We need a small insulating panel, 2000 a year, that holds one arm's signal connector at a corner of a drone's centre frame. Power leads run behind it.

Take heights from the arm's axis. The panel lies on a block face 100 mm high, with M4 threads on the centre line at ±45. A bought socket, 14 wide, covers heights −8 to −34. It has a 9.8 mm spigot at −24 and a snap foot for a 5 mm hole at −13, made for a panel 3 mm thick. The plug above it is 22 wide, and its 4 mm lead turns back through the panel at height 2.

The panel goes in from the battery bay, between plates 100 mm apart and through a gap 33.7 mm wide. It carries only the push of the plug.

With so little load, what matters is that the panel insulates and suits the socket's snap foot. Phenolic laminate does both, and 3 mm is a stock thickness. It is sawn from strip and drilled in a jig, so it needs no mould.

I make it 24 mm wide, which backs the 22 mm plug and still passes the 33.7 mm gap. At 99 mm high it slides between the plates with 1 mm to spare.

All the holes lie on the centre line: 4.5 mm at ±45 for the fixing screws, 10 mm at 2 and −24 for the lead and the spigot, and 5 mm at −13 for the foot. The upper 10 mm hole leaves a 4 mm lead free to bend.

The model, in build123d:

```python
"""Terminal panel, drawn flat: heights from the arm's axis run along y, and the thickness along z."""

from build123d import *

CLEAR = {3: 3.4, 4: 4.5, 5: 5.5, 6: 6.6, 8: 9, 10: 11}  # clearance holes
PANEL_T = 3
PANEL_W = 24
PANEL_H = 99
PANEL_SCREW_Z = 45
SIGNAL_EXITS = (2, -24)
PANEL_HOLE = 10
SIGNAL_FOOT = (-13, 5)
SIDES = (1, -1)
PANEL_HOLES = [*[(s * PANEL_SCREW_Z, CLEAR[4]) for s in SIDES], *[(z, PANEL_HOLE) for z in SIGNAL_EXITS], SIGNAL_FOOT]

with BuildPart() as panel:
    with BuildSketch():
        Rectangle(PANEL_W, PANEL_H)
        for z, d in PANEL_HOLES:
            with Locations((0, z)):
                Circle(d / 2, mode=Mode.SUBTRACT)
    extrude(amount=PANEL_T)

result = panel.part
```
